The ram is the output of a flat X-Y module and carries a detachable finger. Datum: centre of its front face, x right, y back, z up.
- Finger: a taper bush 11 mm across and 15 deep at x = 0; a pin bush 7 across and 12 deep at x = 14; at x = -13 a 4 mm stud with a 1.5 x 6 cross pin 2.35 behind the face, which enters level, turns upright and must stay there under a 35 N pull.
- Four carriages: tops at z = -2.5, x = ±19.5, y = 95 and 121; two M2 threads each, 8 apart along x, 1.5 deep.
- Nut block: 5 wide at y = 108, top at z = -0.8, M2 at x = 14.7 and 19.5.
- The drive below fills x = -12.4 to 12.2, up to z = 1.7. Its gears rise to z = 3, and begin at y = 151.5 with the ram at mid-travel.
- The housing window allows z = -8.3 to 7.5 and 42 of width. The ram slides 20 each way. A foil strip closes the window round the head, 22.6 behind the ram's face at mid-travel; its notch is 38.4 wide, open at the top, and the head must always fill it.
- Two 3 mm limit magnets face down at (0.7, 50.9) and (8.5, 97.1).
- A tape scale, 46 long, 5 wide and 0.2 thick, is bonded under the ram along y, its middle at (-7.3, 71). Its reading head below reaches z = 1.5.

Load: 17 N, 109 ahead. 40 a year.

One milled piece of 6061 keeps the finger's seat true to the carriages. The head is 38 x 14 mm and 43 long, which passes the window and gives both bushes solid metal.

Behind it the ram bridges the drive with a tunnel 25.4 mm wide. The tunnel's roof at z = 2.2 clears the drive by 0.5 mm, and by 0.3 mm where the tape scale lies between. The deck over the carriages is 52 mm wide and 6.8 thick, so an M2 x 8 screw enters 1.2 of the 1.5 mm thread. A cross slot keys the nut block, so thrust doesn't rest on two small screws. The magnets sit in shallow recesses in the tunnel's roof.

The cross pin enters by a keyhole of 8 x 1.8 mm through a 2 mm wall. Behind the wall it turns in a chamber milled from below. A 1.6 mm hole drilled up along the wall leaves a groove 0.4 mm deep, into which the spring pulls the upright pin. The chamber's low ceiling on one side stops the pin in line with the keyhole.

As drawn, the head doesn't always fill the strip's notch. Over the last 2.1 mm of the way back the chamber's open mouth, 2 to 5 mm behind the face, straddles the foil and leaves a way past it. A plug of 9.2 x 3 mm with round ends, 3 mm high, must be glued into the mouth, flush with the head's underside; the upright pin ends 1 mm above it.

The model, in build123d:

```python
"""Ram. The centre of its front face, the brief's datum, lies at (0, -20.5, 21) here."""

from functools import cache
from build123d import *

FLOOR = 3
TRAVEL = 20
GUIDE_H = 6
CARRIAGE_HOLES = 8
Y_RAIL_X = 19.5
Y_RAIL_MID = 87.5
Y_CARRIAGE_Y = 13
CROSS_W = 52
CROSS_T = 3.5
CROSS_Z = FLOOR + GUIDE_H
CROSS_TOP = CROSS_Z + CROSS_T
RAM_W, RAM_Z, RAM_Y = 38, (14, 28), (-TRAVEL - 0.5, 22.5, 66, 109)  # front face, which never leaves the strip's notch; end of the head; start and end of the deck
RAM_AXIS, RAM_SEAT = sum(RAM_Z) / 2, CROSS_TOP + GUIDE_H
RAM_DECK, TUNNEL_X, TUNNEL_Z = 25.3, (-12.8, 12.6), 23.2
RAM_SCREWS = [(s * Y_RAIL_X + h * CARRIAGE_HOLES / 2, Y_RAIL_MID + k * Y_CARRIAGE_Y) for s in (-1, 1) for k in (-1, 1) for h in (-1, 1)]
NUT_SEAT = 31
AXIS_H = 5.2
BLOCK_T = 5
TAIL_Z = (-1, 2.5)
TAIL_SCREWS = (10.5, 15.3)
NUT_MID = NUT_SEAT + BLOCK_T / 2
Y_DRIVE_AT = (4.2, Y_RAIL_MID + NUT_MID, CROSS_TOP + AXIS_H)
Y_TAIL_SCREWS = [(Y_DRIVE_AT[0] + t, Y_RAIL_MID) for t in TAIL_SCREWS]
MAGNET_D = 3
MAGNET_T = 1
HALL_X = 3.9
HALL_Y = 3
Y_LIMIT_AT = (4.6, 50.5)
LIMIT_REACH = TRAVEL + 3.1  # south poles face the Hall switches, which trip beyond the travel's end and before the buffers
Y_MAGNETS = [(Y_LIMIT_AT[0] + s * HALL_X, Y_LIMIT_AT[1] + HALL_Y + s * LIMIT_REACH) for s in (-1, 1)]
COUPLING_T = 10.5
COUPLING_GAP = 0.2
TAPER_BUSH_D = 11
TAPER_BUSH_L = 15
COUPLING_PIN_X = 14
PIN_BUSH_D = 7
PIN_BUSH_L = 12
BAYONET_X = -13
BAYONET_D = 4
BAYONET_SINK = 0.5
BAYONET_WALL, BAYONET_PIN, BAYONET_PIN_L, BAYONET_ROOM, KEYHOLE = 2, 1.5, 6, 3, (8, 1.8)
KEYHOLE_LEAD = 0.4
CHAMBER_END = -0.5
BAYONET_PUSH, DETENT_D, DETENT_DEPTH = 0.7, 1.6, 0.4  # pushed in, the pin leaves its groove and can be turned to the keyhole
BAYONET_PIN_Z = BAYONET_SINK - COUPLING_T - COUPLING_GAP - BAYONET_WALL - BAYONET_PIN / 2 + DETENT_DEPTH
BAYONET_TIP = BAYONET_PIN_Z - 3
CLEAR = {1.6: 1.8, 2: 2.4, 2.5: 2.9, 3: 3.4, 4: 4.5, 5: 5.5, 6: 6.6, 8: 9}
LEAD_IN = 0.3
UP = (0, 0, 1)
DOWN = (0, 0, -1)
FRONT = (0, -1, 0)
BACK = (0, 1, 0)


def facing(at, out):
    """A place on a face, its z pointing out of the work."""
    return Plane(origin=at, z_dir=out).location


def level(points, z):
    return [(x, y, z) for x, y in points]


def block(x0, x1, y0, y1, z0, z1, mode=Mode.ADD):
    with Locations((x0, y0, z0)):
        Box(x1 - x0, y1 - y0, z1 - z0, align=Align.MIN, mode=mode)


def rounded(x0, x1, y0, y1, z, radius):
    """Sketch of a pocket or pad at height z."""
    with BuildSketch(Plane.XY.offset(z)) as sketch:
        with Locations(((x0 + x1) / 2, (y0 + y1) / 2)):
            RectangleRounded(x1 - x0, y1 - y0, radius)
    return sketch.sketch


def holes(spots, out, d, depth):
    with Locations(*[facing(at, out) for at in spots]):
        Cylinder(d / 2, depth, align=(Align.CENTER, Align.CENTER, Align.MAX), mode=Mode.SUBTRACT)


def lead_in(spots, out, d, size=LEAD_IN):
    with Locations(*[facing(at, out) for at in spots]):
        Cone(d / 2, d / 2 + size, size, align=(Align.CENTER, Align.CENTER, Align.MAX), mode=Mode.SUBTRACT)


def keyhole(y, wider=0):
    with BuildSketch(Plane.XZ.offset(-y)) as sketch:
        with Locations((BAYONET_X, 0)):
            SlotOverall(KEYHOLE[0] + 2 * wider, KEYHOLE[1] + 2 * wider)
    return sketch.sketch


@cache
def make_ram():
    (face, neck, deck, rear), half = RAM_Y, RAM_W / 2
    bayonet, chamber, reach = (BAYONET_X, face, RAM_AXIS), face + BAYONET_WALL, BAYONET_PIN_L / 2 + 0.1
    with BuildPart() as ram:
        block(-half, half, face, neck, *RAM_Z)
        block(-half, half, neck, deck, RAM_SEAT, RAM_Z[1])
        extrude(rounded(-CROSS_W / 2, CROSS_W / 2, deck, rear, RAM_SEAT, 2), amount=RAM_DECK - RAM_SEAT)
        extrude(rounded(*TUNNEL_X, neck, rear + 5, RAM_SEAT, 2.2), amount=TUNNEL_Z - RAM_SEAT, mode=Mode.SUBTRACT)  # straddles the Y drive
        block(0, CROSS_W / 2, Y_RAIL_MID - BLOCK_T / 2 - 0.05, Y_RAIL_MID + BLOCK_T / 2 + 0.05, RAM_SEAT, Y_DRIVE_AT[2] + TAIL_Z[1], Mode.SUBTRACT)  # keys the Y nut block
        holes(level(RAM_SCREWS + Y_TAIL_SCREWS, RAM_DECK), UP, CLEAR[2], RAM_DECK - RAM_SEAT)
        holes(level(Y_MAGNETS, TUNNEL_Z), DOWN, MAGNET_D + 0.1, MAGNET_T / 2)
        for x, d, depth in ((0, TAPER_BUSH_D, TAPER_BUSH_L), (COUPLING_PIN_X, PIN_BUSH_D, PIN_BUSH_L)):
            holes([(x, face, RAM_AXIS)], FRONT, d, depth)
            lead_in([(x, face, RAM_AXIS)], FRONT, d)
        holes([bayonet], FRONT, BAYONET_D + 0.1, BAYONET_SINK - BAYONET_TIP - COUPLING_T - COUPLING_GAP + BAYONET_PUSH)  # its floor stops the stud
        extrude(Pos(0, 0, RAM_AXIS) * keyhole(face), amount=BAYONET_WALL + BAYONET_ROOM / 2, dir=BACK, mode=Mode.SUBTRACT)
        loft([Pos(0, 0, RAM_AXIS) * keyhole(face + depth, KEYHOLE_LEAD - depth) for depth in (0, KEYHOLE_LEAD)], ruled=True, mode=Mode.SUBTRACT)
        for end, ceiling in ((reach, KEYHOLE[1] / 2), (CHAMBER_END, BAYONET_PIN_L / 2 + 1)):  # the pin turns in this chamber; its low ceiling is the stop at open
            with BuildSketch(Plane.XY.offset(RAM_Z[0])):
                with Locations((BAYONET_X + (end - reach) / 2, chamber + BAYONET_ROOM / 2)):
                    SlotCenterToCenter(end + reach, BAYONET_ROOM)
            extrude(amount=RAM_AXIS - RAM_Z[0] + ceiling, mode=Mode.SUBTRACT)
        holes([(BAYONET_X, chamber + DETENT_D / 2 - DETENT_DEPTH, RAM_Z[0])], DOWN, DETENT_D, RAM_AXIS - RAM_Z[0] + BAYONET_PIN_L / 2 + 1)  # locked, it drops into this groove
    return ram.part


result = make_ram()
```
